A drawout breaker must stay earthed while it is racked. A sprung leaf under it slides on a fixed contact in the cell; that contact is the part to design.

Datum: a 7 mm hole in the cell's 3 mm steel shelf, y rearward, z from the shelf's top.

- The leaf is 40 mm wide and presses with about 80 N. Its knee rides at z = 8, and hangs about 1.5 mm lower when free.
- Knee at y = 127 connected, 59 in test, 27 disconnected. Drawn out further, it leaves the contact, and it must find its way back on.
- The rear end joins an upright earth bar whose front face is at y = 310, through a wall slot 44 mm wide, from z = −2 to 10, at y = 295.
- Current flows only in a fault.
- Nothing may stand above the sliding face.
- Yearly need: 1000.

The contact is a plain length of flat copper, 40 x 8 mm and 335 mm long. Its 320 mm² serves a current that flows only during a fault, and its top is at the height where the leaf rides. It passes the wall slot with 2 mm to spare on each side and ends on the earth bar, where it is brazed.

The front end stands at y = −25. A 30° ramp rises there from a 4 mm toe to the full 8 mm. The free leaf hangs only 1.5 mm low, so it meets the slope and not the end face. The flat begins at y = −18, so the leaf is still 45 mm onto it when the breaker is disconnected.

One M6 thread, at the shelf's hole, takes a screw from below. A 10 mm screw passes 3 mm of shelf and stops inside the 8 mm bar, so the sliding face stays clear. Sawing, one milled ramp and one tapped hole make the part.

The model, in build123d:

```python
"""Ground shoe. It goes through the wall to the upright earth bar.
The origin is the middle of its front lower edge, 25 mm before the shelf's hole; the constants in _Y count from the cell's door face, 345 mm before that hole."""

from math import radians, tan
from build123d import *

WALL_Y = 640
SHOE_Y = 320
SHOE_SCREW_Y = 345
SHOE_H = 8
SHOE_W, SHOE_RAMP, SHOE_TOE = 40, 30, 4  # the ramp in degrees
GROUND_RISER_Y = WALL_Y + 15
CUT = Mode.SUBTRACT


def side(x=0):
    """Sketch in (y, z); extrudes to the right."""
    return Plane.YZ.offset(x)


def level(z=0):
    """Sketch in (x, y); extrudes upward."""
    return Plane.XY.offset(z)


def contour(points, mode=Mode.ADD):
    """A closed outline; a third number rounds that corner."""
    corners = [p[:2] for p in points]
    area = sum(a[0] * b[1] - a[1] * b[0] for a, b in zip(corners, corners[1:] + corners[:1]))
    face = Face(Wire.make_polygon(corners if area > 0 else corners[::-1]))
    for u, v, radius in (p for p in points if len(p) == 3):
        face = face.fillet_2d(radius, [face.vertices().sort_by_distance((u, v, 0))[0]])
    add(face, mode=mode)


def discs(d, points, mode=Mode.ADD):
    with Locations(*points):
        Circle(d / 2, mode=mode)


def drill(plane, d, points, depth):
    """Holes from this plane, along its normal or (negative depth) against it."""
    with BuildSketch(plane) as pattern:
        discs(d, points)
    extrude(pattern.sketch, amount=depth, mode=CUT)


length = GROUND_RISER_Y - SHOE_Y
with BuildPart() as part:
    with BuildSketch(side(-SHOE_W / 2)):
        contour([(0, 0), (length, 0), (length, SHOE_H), ((SHOE_H - SHOE_TOE) / tan(radians(SHOE_RAMP)), SHOE_H), (0, SHOE_TOE)])
    extrude(amount=SHOE_W)
    drill(level(), 6, [(0, SHOE_SCREW_Y - SHOE_Y)], SHOE_H)

result = part.part
```
